A robot's wrist swings between two cheeks. This is the right one, and it carries the micro servo that does the swinging. Datum: pitch axis, x toward the hand, z up.

- Servo: pushed in from outside, with its ears on the outer face. The case is 22.8 x 12.4 mm, centred at x = -5.3, and the ear holes are at x = 8.7 and -19.3, z = 0, for M2 screws from outside.
- Tube bracket: its 2 mm ear lies on the inner face, with 3.4 mm holes at x = -36, z = ±5 for M3 cap screws and nuts. The heads are outside and may stand no more than 1 mm proud.
- The swinging cradle starts 5 mm inside the inner face.

If the hand jams while the forearm's roll drive stalls, the cheek takes about 66 N up or down at the pitch axis. The part gets dropped and knocked. 2,000 are needed a year.

The servo screws should go straight into the plate, and the M3 heads have to sink into it. Both ask for thickness, so I take 4 mm 6061-T6. It is laser-cut flat, then drilled, tapped and counterbored on the mill.

The M3 heads sit in counterbores of 6.2 mm, 2.2 mm deep. They stand 0.8 mm proud, with 1.8 mm of plate left under them.

The servo's window is 23.3 x 12.9 mm, 0.25 mm clear all round. It leaves a strip of 5 mm below and 8 mm above. Even if the lower strip took the whole 66 N alone, as a cantilever as long as the window, it would see 66 × 23.3 / 17 = 90 MPa, so the cheek is safe in a jam.

The outline is 57 mm long and 26 mm high. Its front corners have 3 mm radii, as that end gets knocked. Three M3 clearance holes along the top edge and a small window behind the servo are for accessories.

The part in CadQuery (millimetres):

```python
"""Fork servo cheek, drawn flat as seen from outside.

The origin is on the pitch axis, x points toward the hand and y is the brief's z (up).
The inner face lies on z = 0, the outer face on z = THICK.
"""

import cadquery as cq

THICK = 4
M2, M2_5, M3, M4 = 2, 2.5, 3, 4
CLEAR = {M2: 2.4, M2_5: 2.9, M3: 3.4, M4: 4.5}
COUNTERBORE = 6.2
SERVO_PLAY = 0.5
MICRO_L, MICRO_W, MICRO_AXIS = 22.8, 12.4, 6.1
MICRO_MID = MICRO_AXIS - MICRO_L / 2
MICRO_HOLE_X = 28
MICRO_HOLES = [(MICRO_MID + i * MICRO_HOLE_X / 2, 0) for i in (1, -1)]
FORK_SCREWS, FORK_SINK = [(-36, 5), (-36, -5)], 2.2
FORK_HOLES_AT = (-2.5, 10.8)
FORK_HOLE_PITCH = 6.5


def outline(corners, radius=1):
    """A polygon plate with rounded corners; a corner's third number is its own radius."""
    shape = cq.Workplane("XY").polyline([corner[:2] for corner in corners]).close().extrude(THICK)
    for x, y, *own in corners:
        if r := own[0] if own else radius:
            shape = shape.edges(cq.selectors.NearestToPointSelector((x, y, THICK / 2))).fillet(r)
    return shape


def window(x0, x1, y0, y1, radius=0):
    return outline([(x0, y0), (x1, y0), (x1, y1), (x0, y1)], radius)


def micro_window(radius=0):
    """The cut-out for a micro servo (22.8 x 12.4 case)."""
    half_l, half_w = (MICRO_L + SERVO_PLAY) / 2, (MICRO_W + SERVO_PLAY) / 2
    return window(MICRO_MID - half_l, MICRO_MID + half_l, -half_w, half_w, radius)


FORK_OUTLINE = [(-43.5, 10.5), (-43.5, -8.5), (-39.5, -11.5), (5, -11.5, 3), (13.5, -5, 3), (13.5, 11, 3), (9.5, 14.5, 3), (-16.5, 14.5), (-18.5, 12), (-30, 12), (-32, 14), (-39.5, 14)]
FORK_WINDOW = (-29.3, -24.3, 4.8, 9.2, 1.2)

cheek = (
    outline(FORK_OUTLINE)
    .cut(window(*FORK_WINDOW))
    .cut(micro_window())
    .faces(">Z")
    .workplane(origin=(0, 0, THICK))
    .pushPoints(MICRO_HOLES)
    .hole(M2)
    .pushPoints(FORK_SCREWS)
    .cboreHole(CLEAR[M3], COUNTERBORE, FORK_SINK)
    .center(*FORK_HOLES_AT)
    .rarray(FORK_HOLE_PITCH, 1, 3, 1)
    .hole(CLEAR[M3])
)

result = cheek
```
